A band of light runs round a small toy quadcopter, and this piece is its long stretch on each flank. Lamps on a circuit board inside shine outward through it, and it should glow evenly without showing them.

Take the middle of the flank's outer face, at the frame's deck, as datum. That face lies 13.8 mm from the craft's middle; under most of the piece the frame's own side is sunk 0.3 to 0.7 mm behind it. The upper shell's rim lies parallel to the deck, 5.0 mm above it, and traps the piece. Along the flank there is room for 23.0 mm to each side. The 1.0 mm thick deck has three 1.4 mm holes, 2.5 mm in from the outer face, at −16, 0 and +16 mm. The battery slides close past these holes underneath, so nothing may come through. The circuit board's edge is 3.8 mm in from the outer face.

Fingers will squeeze it. We need 600,000 a year, and one shape must fit both flanks.

Milky polycarbonate scatters the lamps' light and survives squeezing fingers, and moulding gives the pegs for nothing. The piece is a wall 45.5 mm long, 5.0 mm high and 1.1 mm thick at its foot, narrowing slightly upward for draft.

A wall this thin would tip inward when pressed, so three webs stand behind it at the peg holes, 0.6 mm thick and reaching 3.0 mm in from the outer face. Should one web alone take a 20 N squeeze at mid-height, it bends over its foot with 20 × 1.5 = 30 N mm, or some 35 N/mm², little more than half of what polycarbonate bears. Each web has a foot 1.4 mm square and 1.0 mm high, which reaches 3.2 mm in and leaves 0.6 mm to the circuit board. Under each foot is a 1.2 mm peg, 0.9 mm long, which locates the piece and ends inside the 1.0 mm deck, clear of the battery.

Buttresses as wide as the feet all the way up would spoil the even glow: light would have to cross 3.2 mm of milky plastic there, against 1.1 mm elsewhere, and at 1.4 mm they would be twice the 0.7 mm that a 1.1 mm wall bears without sink marks on its outer face. So only the 0.6 mm webs touch the wall, and the feet stand 0.7 mm behind it. Light still crosses 3.0 mm at each web, though over 0.6 mm of the length instead of 1.4 mm, and the feet still shade the lowest 1.0 mm. The milky wall in front should blur such narrow shadows; a lit sample with these webs must show that before the mould is cut.

Everything is symmetrical about the middle. Turned end for end, the same piece fits the other flank, and one mould serves both. No clip or screw is needed, since the shell's rim holds it down.

CAD program (CadQuery, mm):

```python
"""Side diffuser. The origin lies 13.8 mm inward of the datum, level with the deck's top; x runs along the flank, y outward, z up."""

import cadquery as cq

WALL = 1.0
DEEP_DRAFT = 0.6
PLAY = 0.1
BAND_H = 5.0
DIFFUSER_T = 1.1
SIDE_BAND = (-33.7, 11.8)
PEG_D, PEG_Y = 1.2, 11.3
SIDE_PEG_PITCH = 16.0
HALF_W = 13.8
WEB_T = 0.6  # thin enough to leave no sink mark on the outer face
FOOT_W, FOOT_H = 1.4, 1.0


def diffuser(wall, webs, feet, pegs):
    """A milky wall with thin webs, on feet whose pegs stand in the frame's deck."""
    return wall.union(webs).union(feet).union(pegs)


half, inner = (SIDE_BAND[1] - SIDE_BAND[0]) / 2, HALF_W - DIFFUSER_T
pegs = [(k * SIDE_PEG_PITCH, PEG_Y) for k in (-1, 0, 1)]
web_y0, web_y1 = PEG_Y - 0.5, inner + 0.5

result = diffuser(
    cq.Workplane("XY")
    .center(0, (inner + HALF_W) / 2)
    .rect(2 * half, DIFFUSER_T)
    .extrude(BAND_H, taper=DEEP_DRAFT),
    cq.Workplane("XY")
    .pushPoints([(x, (web_y0 + web_y1) / 2) for x, y in pegs])
    .rect(WEB_T, web_y1 - web_y0)
    .extrude(BAND_H, taper=DEEP_DRAFT),
    cq.Workplane("XY")
    .pushPoints(pegs)
    .rect(FOOT_W, FOOT_W)
    .extrude(FOOT_H, taper=DEEP_DRAFT),
    cq.Workplane("XY")
    .pushPoints(pegs)
    .circle(PEG_D / 2)
    .extrude(-(WALL - PLAY)),
)
```
